A sensor box hangs on a drone's leg, and its height and heading must return after every removal. You design the inboard half of the collar that holds it. Datum: the leg's axis, x outboard, at the collar's mid-height.

The leg is 28.575 mm across with a 0.9 mm wall, and has a 4 mm hole on its inboard side at the datum height. The outboard half of the collar is 46 mm across and 11 mm high; its two 2.2 mm tapping screws run inward along x at y = ±18.5, from a seat at x = 4.5, and are 13 mm long. The box has a tongue 14 mm wide and 11 high, ending at x = -18.2, with pilot holes at x = -23 and -28 in its +y side.

Box and sensor weigh up to 30 g, centred 46 mm from the axis, and see 8 g in a landing. Outdoors. 200 a year.

Friction alone would let the heading creep, so a 3.8 mm peg stands 2.5 mm out of the bore and enters the leg's hole. It sets height and angle together.

The body is half a ring, 46 mm outside and 11 mm high. It stops 0.5 mm short of the middle, so the screws close on the leg before the halves meet. They cut their own thread in 1.7 mm pilot holes.

Behind the peg, a notch 14.2 mm wide takes the tongue. One side of the notch runs on as a tail 5 mm thick, with two 2.5 mm clearance holes, so the box can come off while the collar stays put. In a landing 2.4 N x 46 mm gives about 1 MPa in the tail.

Ring, notch and tail share one outline along the leg, but the peg and the pilot holes run along x and the tail's holes along y, which suits sintered PA12: one piece, no mould, and nothing magnetic near a sensor. It is dyed black.

The model, in build123d:

```python
"""Leg clamp."""

from build123d import *

DOWN = (Align.CENTER, Align.CENTER, Align.MAX)
SIDES = (1, -1)
PILOT = 1.7
TUBE_OD = 28.575
CLAMP_OD = 46
CLAMP_H = 11
CLAMP_SPLIT = 1
CLAMP_SCREW_Y = 18.5
CLAMP_SEAT = 4.5
BOX_TONGUE_X, BOX_TONGUE_W, BOX_PLAY, BOX_SCREWS, CLAMP_TAIL = -18, 14, 0.2, (-23, -28), (30.5, 5)
KEY_D = 3.8
KEY_L = 2.5


def tube(outside, wall):
    with BuildSketch() as ring:
        Circle(outside / 2)
        Circle(outside / 2 - wall, mode=Mode.SUBTRACT)
    return ring.sketch


CLAMP_SCREW_AT = [Pos(CLAMP_SEAT, s * CLAMP_SCREW_Y, 0) * Rot(0, 90, 0) for s in SIDES]
BOX_SCREW_AT = [Pos(x, BOX_TONGUE_W / 2 + CLAMP_TAIL[1], 0) * Rot(-90, 0, 0) for x in BOX_SCREWS]


def clamp_half(side):
    """About the leg's axis: the outboard (1) or the inboard half of the collar."""
    with BuildSketch() as half:
        add(tube(CLAMP_OD, (CLAMP_OD - TUBE_OD) / 2))
        with Locations((side * (CLAMP_OD + CLAMP_SPLIT) / 2, 0)):
            Rectangle(CLAMP_OD, CLAMP_OD + 2, mode=Mode.INTERSECT)
    return half.sketch


with BuildPart() as clamp:
    with BuildSketch():
        add(clamp_half(-1))
        with Locations((BOX_TONGUE_X, BOX_TONGUE_W / 2)):
            Rectangle(CLAMP_TAIL[0] + BOX_TONGUE_X, CLAMP_TAIL[1], align=(Align.MAX, Align.MIN))  # the tail that the box is screwed to
            Rectangle(CLAMP_OD, BOX_TONGUE_W + BOX_PLAY, align=Align.MAX, mode=Mode.SUBTRACT)
    extrude(amount=CLAMP_H / 2, both=True)
    with Locations(Pos(KEY_L - TUBE_OD / 2, 0, 0) * Rot(0, 90, 0)):
        Cylinder(KEY_D / 2, KEY_L + 1, align=DOWN)
    chamfer(clamp.faces().filter_by(Axis.X).sort_by_distance((0, 0, 0))[0].edges(), 0.5)
    with Locations(*CLAMP_SCREW_AT):
        Cylinder(PILOT / 2, 14.5, align=DOWN, mode=Mode.SUBTRACT)
    with Locations(*BOX_SCREW_AT):
        Cylinder(1.25, CLAMP_TAIL[1], align=DOWN, mode=Mode.SUBTRACT)

result = clamp.part
```
